A guided vehicle's driven wheel needs a tread that brings it to 150 mm diameter. The aluminium rim is 44 mm wide and 117 mm across at its edges, with a bead round the middle about 5 mm wide and 122 mm across. Each wheel carries 700 N on smooth concrete and drives with 16 N m, or 30 N m for 10 seconds, at about 121 r/min. It must grip without slipping at that peak on a dry floor, and must not creep round the rim. We make 3,000 a year.

Peak torque means a pull of 30 / 0.075 = 400 N, so the tread needs a friction of 0.57 under 700 N. Natural rubber reaches that on dry concrete; a wet floor has to be tried.

The rubber is vulcanised straight onto the primed rim. At the peak the bond carries about 510 N over 16,000 mm², or 0.03 MPa, and the bead keys the tyre sideways. The rubber is about 16 mm deep beside the bead and 14 mm over it.

The sides lean in from the 44 mm rim to a tread about 24 mm wide between shoulders of 6 mm radius. The tread falls about 0.6 mm from its middle to where the shoulders begin, so that the middle touches first. The mould parts there, at the largest diameter, and leaves a shallow line. Eight gate marks are sunk 0.3 mm into the outer side wall.

The part in build123d (millimetres):

```python
"""Tyre."""

import math
from build123d import *

WHEEL_D = 150
WHEEL_W = 44
WHEEL_ANGLE = 10
RIM_R = 58.5
TREAD_W, CROWN, TYRE_SHOULDER_R = 31, 0.8, 6
GATE_MARKS, GATE_MARK_R, GATE_MARK_D, GATE_MARK_DEPTH = 8, 65, 5, 0.3
BEAD_W, BEAD_H = 5, 2.5  # keys the tyre to the rim


def lean(depth, angle):
    return depth * math.tan(math.radians(angle))


def corners(points, closed=True):
    """The points with their corners broken, as (u, v, radius of the arc that ends there: + anticlockwise, 0 for a line)."""
    path = []
    for k, (u, v, *broken) in enumerate(points):
        if not broken or not broken[0] or (not closed and k in (0, len(points) - 1)):
            path.append((u, v, 0))
            continue
        here = Vector(u, v)
        back, ahead = ((Vector(*points[i % len(points)][:2]) - here).normalized() for i in (k - 1, k + 1))
        radius = max(-broken[0], 0)
        reach = radius / math.tan(math.acos(back.dot(ahead)) / 2) if radius else broken[0]
        start, end = here + back * reach, here + ahead * reach
        path += [(start.X, start.Y, 0), (end.X, end.Y, math.copysign(radius, ahead.cross(back).Z))]
    return path


def outline(points, plane=Plane.XY):
    path = corners(points)
    with BuildSketch(plane) as sketch:
        with BuildLine():
            for a, b in zip(path[-1:] + path, path):
                if b[2]:
                    RadiusArc(a[:2], b[:2], -b[2])
                elif math.dist(a[:2], b[:2]) > 1e-6:
                    Line(a[:2], b[:2])
        make_face()
    return sketch.sketch


def turned(profile, mode=Mode.ADD):
    revolve(outline(profile, Plane.XZ), Axis.Z, mode=mode)


RIM_OUTSIDE = [(RIM_R, -WHEEL_W / 2), (RIM_R + 0.4, -BEAD_W / 2 - 0.5, 0.6), (RIM_R + BEAD_H - 0.1, -BEAD_W / 2, 0.5), (RIM_R + BEAD_H, 0)]
RIM_OUTSIDE += [(r, -z, *rest) for r, z, *rest in RIM_OUTSIDE[-2::-1]]

half, tread_r = WHEEL_W / 2, WHEEL_D / 2
side = [(RIM_R, -half), (tread_r - CROWN, -TREAD_W / 2 - 0.3, -TYRE_SHOULDER_R), (tread_r, -0.4)]
with BuildPart() as tyre:
    mould_line = [(tread_r - 0.15, 0)]
    turned(side + mould_line + [(r, -z, *rest) for r, z, *rest in reversed(side)] + RIM_OUTSIDE[-2:0:-1])
    # Gate marks on the outer side wall
    slope = math.degrees(math.atan2(side[1][1] + half, side[1][0] - RIM_R))
    with Locations((0, 0, lean(GATE_MARK_R - RIM_R, slope) - half)), PolarLocations(GATE_MARK_R, GATE_MARKS, -WHEEL_ANGLE):
        Cylinder(GATE_MARK_D / 2, 2 * GATE_MARK_DEPTH, rotation=(0, -slope, 0), mode=Mode.SUBTRACT)

result = tyre.part
```
